- Floor of a long hood that trails behind a fast carriage; carries gas and oil fittings.
- Datum: the carriage plate's top face, centre line and rear edge.
- Plate: M6 threads 55 either side, 18 and 80 ahead of the edge. A drive occupies the plate from 115 ahead.
- Hood: 306 wide inside; M5 screws through both walls, 16 up, at 280, 635 and 990 behind. Its end wall is at 1038.
- Fittings on the centre line, each on two M5 screws 70 apart across: 0.15 kg at 70, 0.3 kg at 320, 0.45 kg at 460 and 580, 0.5 kg at 720.
- A cable-chain bracket fixes from below with two M5 screws, 120 to the left, at 112 and 222.
- Oil lines drop through at 15, in a grommet for a 26 hole.
- Every gram is accelerated at 0.8 g.
- 120 a year.

Over a metre of this floor hangs behind its four screws, and all of it is accelerated, so I want a light sheet with upturned edges. It is a channel of 2 mm 5052-H32, laser-cut and bent twice: 306 wide, 1132 long, flanges 26 high. It weighs about 2.1 kg, where steel would weigh over 6.

Fittings and own weight make about 19 N m at the plate's edge. The channel's section modulus is about 810 mm³, so the stress is 23 MPa. Once the hood's walls are screwed to the flanges, the two stiffen each other.

The front edge lies 100 mm over the plate, clear of the drive. Fittings, chain bracket and hood walls screw into self-clinching M5 nuts, since 2 mm of aluminium holds too little thread. The oil lines get their 26 mm hole.

The model, in FreeCAD:

```python
"""Hood floor. z = 0 is the carriage plate's top face, x = 0 its centre line; y runs rearward, with the plate's rear edge at y = 300."""

import FreeCAD as App
import Part
from FreeCAD import Vector

X, Y, Z = Vector(1, 0, 0), Vector(0, 1, 0), Vector(0, 0, 1)
SIDES = (1, -1)  # rearward, forward
SHEET = 2
CLEAR = {3: 3.4, 4: 4.5, 5: 5.5, 6: 6.6, 8: 9, 10: 11, 12: 13.5}
CLINCH = {4: (5.4, 7.9), 5: (6.4, 8.7)}  # self-clinching nuts: hole, body
CARRIAGE = (306, 308, 25)
HOOD_HALF = CARRIAGE[0] / 2 + SHEET
HOOD_SEAM = 90
HOOD_LENGTH = 1250
HOOD_REAR = HOOD_SEAM + HOOD_LENGTH
HOOD_FLOOR_FRONT, HOOD_FLANGE, HOOD_SCREW_YS = 200, 26, (580, 935, 1290)
HOOD_FLOOR_SCREWS = [(x, y) for x in (-55, 55) for y in (220, 282)]
ANCHOR_SCREWS = (-120, 55)
VALVE_YS, JUNCTION_Y, FITTING_PITCH = (760, 880, 1020), 620, 70
MANIFOLD_Y = 370
OIL_DROP_Y = 315
OIL_DROP = 26
X_CHAIN_Y = 467
ANCHOR_HOLES = [(ANCHOR_SCREWS[0], X_CHAIN_Y + s * ANCHOR_SCREWS[1]) for s in SIDES]


def grid(xs, ys, z=0):
    return [(x, y, z) for x in xs for y in ys]


def both(v):
    return (-v, v)


def pins(points, along, d, length):
    return [Part.makeCylinder(d / 2, length, Vector(*p), along) for p in points]


def clinched(points, along, d, t):
    """Holes for self-clinching nuts."""
    return pins(points, along, CLINCH[d][0], t)


def bend(sheet, x, z, radius):
    """Rounds the two lengthwise edges at -x and x, at height z."""
    edges = [
        e for e in sheet.Edges
        if abs(abs(e.CenterOfMass.x) - x) < 1e-4 and abs(e.CenterOfMass.z - z) < 1e-4
    ]
    return sheet.makeFillet(radius, edges)


half, z = HOOD_HALF - SHEET, HOOD_FLANGE
inner = half - SHEET
section = [(-half, z), (-half, 0), (half, 0), (half, z), (inner, z), (inner, SHEET), (-inner, SHEET), (-inner, z)]
points = [Vector(px, HOOD_FLOOR_FRONT, pz) for px, pz in section]
part = Part.Face(Part.makePolygon(points + points[:1])).extrude(Y * (HOOD_REAR - 8 - HOOD_FLOOR_FRONT))

# The bends have an inside radius of one thickness.
part = bend(part, half, 0, 2 * SHEET)
part = bend(part, inner, SHEET, SHEET)

holes = pins([(x, y, 0) for x, y in HOOD_FLOOR_SCREWS], Z, CLEAR[6], SHEET)
holes += clinched([(-half, y, 16) for y in HOOD_SCREW_YS], X, 5, 2 * half)
holes += clinched(grid(both(FITTING_PITCH / 2), [JUNCTION_Y, *VALVE_YS, MANIFOLD_Y]), Z, 5, SHEET)
holes += clinched([(x, y, 0) for x, y in ANCHOR_HOLES], Z, 5, SHEET)
holes += pins([(0, OIL_DROP_Y, 0)], Z, OIL_DROP, SHEET)

result = part.cut(holes)
Part.show(result)
```
